The front bumper of a cleaning robot floats on the chassis rim at four places. This part joins the two there, guides the bumper and stops it at both ends of its 5 mm stroke. Yearly need: 16,000.

Datum: the guide slot's front end position on the rim's top face, with x pointing radially outward. The rim is 3 thick, and its slot takes a 5 mm guide. The stroke runs at 30 degrees to x at two places and at 82 degrees at the other two. The bumper's shelf, also 3 thick and level with the rim, has holes for 2.9 mm thread-forming screws, 9.5 long and put in from below, at x = 18, y = ±8, and a 3.2 locating hole at x = 16.

At two places a light barrier, 9 to 15 above the rim, must be interrupted at x = 4 when the bumper goes in. If the robot keeps pushing, one slider may take 110 N. Dust gets in; there is no grease.

Acetal slides dry on the plastic rim, and a moulding puts guide, stop and sensor flag in one piece. The guide is a round peg, 5 across and 3 long, because the stroke's angle differs from place to place; a round peg lets one part serve all four.

With 110 N at half its length the peg sees 165 N mm. It is cored by 2.2 to avoid a sink, which leaves a section modulus of 11.8 mm³ and a stress of 14 MPa.

The plate's neck sees more. It is 9 wide and 3 thick, and widens toward the screws 14 from the peg's axis. Where the stroke runs at 82 degrees, 109 N push across it: 1,525 N mm on 40.5 mm³, or 38 MPa. Acetal yields at about 65 MPa, but the two inner corners there are drawn sharp, and the stress peaks in them. They need a radius of 2 before the mould is made.

A 3 mm plate lies on the rim and reaches out over the bumper's shelf. Two bosses there stand 7.8 high in all, since the screws come 6.5 through the shelf. A 3 mm pin in the locating hole sets the position before they are tightened.

The flag is a slim post at x = 4 that ends 16 above the rim, just over the light barrier. All four sliders have it, though only two use it, so there is one mould.

The part in FreeCAD (millimetres):

```python
"""Bumper slider."""

import FreeCAD as App
import Part
from FreeCAD import Vector
from math import radians, tan

SIDES = (1, -1)  # signs of y for the two screws
WALL, THIN = 3, 2.5
DRAFT = 1
PILOT = 2.3
BOSS = 6.4
SLIDER_R = 244
SLIDER_SCREW = 8
PEG_R = 226
PEG_D = 5
FLAG_REACH = 4


def slot(a, b, r, height):
    along = (b - a).normalize() * r
    across = Vector(-along.y, along.x, 0)
    outline = Part.Wire([
        Part.LineSegment(a + across, b + across).toShape(),
        Part.Arc(b + across, b + along, b - across).toShape(),
        Part.LineSegment(b - across, a - across).toShape(),
        Part.Arc(a - across, a - along, a + across).toShape(),
    ])
    return Part.Face(outline).extrude(Vector(0, 0, height))


def bosses(points, root, tip, d=BOSS):
    """Screw bosses from root to tip."""
    height = tip - root
    root_r = d / 2 + height * tan(radians(DRAFT))
    return [Part.makeCone(root_r, d / 2, height, p + Vector(0, 0, root)) for p in points]


reach = SLIDER_R - PEG_R
screws = [Vector(reach, way * SLIDER_SCREW, 0) for way in SIDES]
boss_tip = 7.8
flag_height = 16 - WALL

slider = slot(Vector(0, 0, 0), Vector(reach - 1, 0, 0), 4.5, WALL)
slider = slider.fuse(slot(screws[0], screws[1], 4, WALL)).removeSplitter()
slider = slider.multiFuse([
    Part.makeCylinder(PEG_D / 2, WALL, Vector(0, 0, -WALL)),
    Part.makeCone(1.4, 1.4 - flag_height * tan(radians(DRAFT)), flag_height,
                  Vector(FLAG_REACH, 0, WALL)),  # flag for the bumper sensor
    Part.makeCylinder(1.5, THIN, Vector(reach - 2, 0, -THIN)),
] + bosses(screws, WALL, boss_tip)).removeSplitter()

for p in screws:
    slider = slider.cut(Part.makeCylinder(PILOT / 2, boss_tip, p))
slider = slider.cut(Part.makeCylinder(1.1, WALL + 1, Vector(0, 0, -WALL)))

result = slider.removeSplitter()
Part.show(result)
```
